Background: coolant reaches a processor cold plate through a flat-lying hose and must turn down into the plate. This fitting makes the turn, and technicians lift the plate by it.

Requirements, from the centre of the seat's floor (hose side is -y):
- Seat in the copper cover: 14.8 × 9.8 mm, 0.5 mm deep, corner radius 1.15.
- Port: 6.5 mm hole at y +0.8, through 2.5 mm of cover, with a groove for a ring of brazing filler at its top, 7.6 mm across and 0.6 mm deep; nothing may stand out below.
- Hose tube: axis along y, 7.5 mm above the floor. Its shank is 6.45 mm across and 4.5 mm long, 6.54 mm over the last millimetre, with a 9.6 mm collar and a 4.8 mm bore.
- 30 N up or down on the tube, 19 mm out from the fitting.
- 1 l/min, mean speed at most 1.5 m/s; tight at 10.5 bar.
- Up to 25 mm tall.
- 20,000 a year.

A solid block with two crossing bores turns the flow in less height than a bent tube. It is milled from copper bar, which brazes well to the copper cover, and its flat sides give fingers a grip.

The block is 14.5 × 9.5 mm to drop into its seat, and 15.5 mm tall. A 6.45 mm spigot fills the port and ends flush below. The upright bore is 4.8 mm. The cross bore runs 8 mm deep, just past the far side of the upright one, so the passage is fully open there. The tube's shank covers 1.35 mm of the upright bore and leaves about 14 mm², or 1.2 m/s.

The tube's socket is reamed to 6.5 mm, so the shank's end presses in and the rest has a braze gap. A groove at its mouth takes a filler ring. At 30 N upward the block pries on its seat's far edge and pulls the spigot with about 15 MPa; bending adds to that and is to be tested.

CAD program (FreeCAD, mm):

```python
"""Elbow block."""

import FreeCAD as App
import Part
from FreeCAD import Vector

SOCKET_D, BRAZE_GAP, SPIGOT_L = 6.5, 0.025, 2.5
GROOVE_D = 7.6
GROOVE_DEPTH = 0.6
SPIGOT_D = SOCKET_D - 2 * BRAZE_GAP
BORE_D = 4.8
BLOCK_W = 14.5
BLOCK_L = 9.5
BLOCK_H = 15.5
BLOCK_R = 1
BARB_Z = 7.5
PORT_OFFSET = 0.8  # the upright bore stands back from the barb, so a block fits only one way round
SOCKET_DEPTH, CROSS_D, CROSS_DEPTH = 5.5, 6.3, 8  # the barb's reamed socket and the bore behind it
EDGE = 0.4  # a chamfer for a round too small for the cutters
LEAD_IN = 0.2

block = Part.makeBox(BLOCK_W, BLOCK_L, BLOCK_H, Vector(-BLOCK_W / 2, -BLOCK_L / 2, 0))
block = block.makeFillet(BLOCK_R, [e for e in block.Edges if e.BoundBox.ZLength > BLOCK_H / 2])
block = block.makeChamfer(EDGE, [e for e in block.Edges if e.BoundBox.ZMin > BLOCK_H - 0.01])

port = Vector(0, PORT_OFFSET, -SPIGOT_L)
spigot = Part.makeCylinder(SPIGOT_D / 2, SPIGOT_L, port)
spigot = spigot.makeChamfer(LEAD_IN, [e for e in spigot.Edges if e.BoundBox.ZMax < -SPIGOT_L + 0.01])
bore = Part.makeCylinder(BORE_D / 2, SPIGOT_L + BARB_Z, port)
block = block.fuse(spigot).cut(bore)

barb = Vector(0, -BLOCK_L / 2, BARB_Z)
for d, depth in ((CROSS_D, CROSS_DEPTH), (SOCKET_D, SOCKET_DEPTH), (GROOVE_D, GROOVE_DEPTH)):
    block = block.cut(Part.makeCylinder(d / 2, depth, barb, Vector(0, 1, 0)))

result = block
Part.show(result)
```
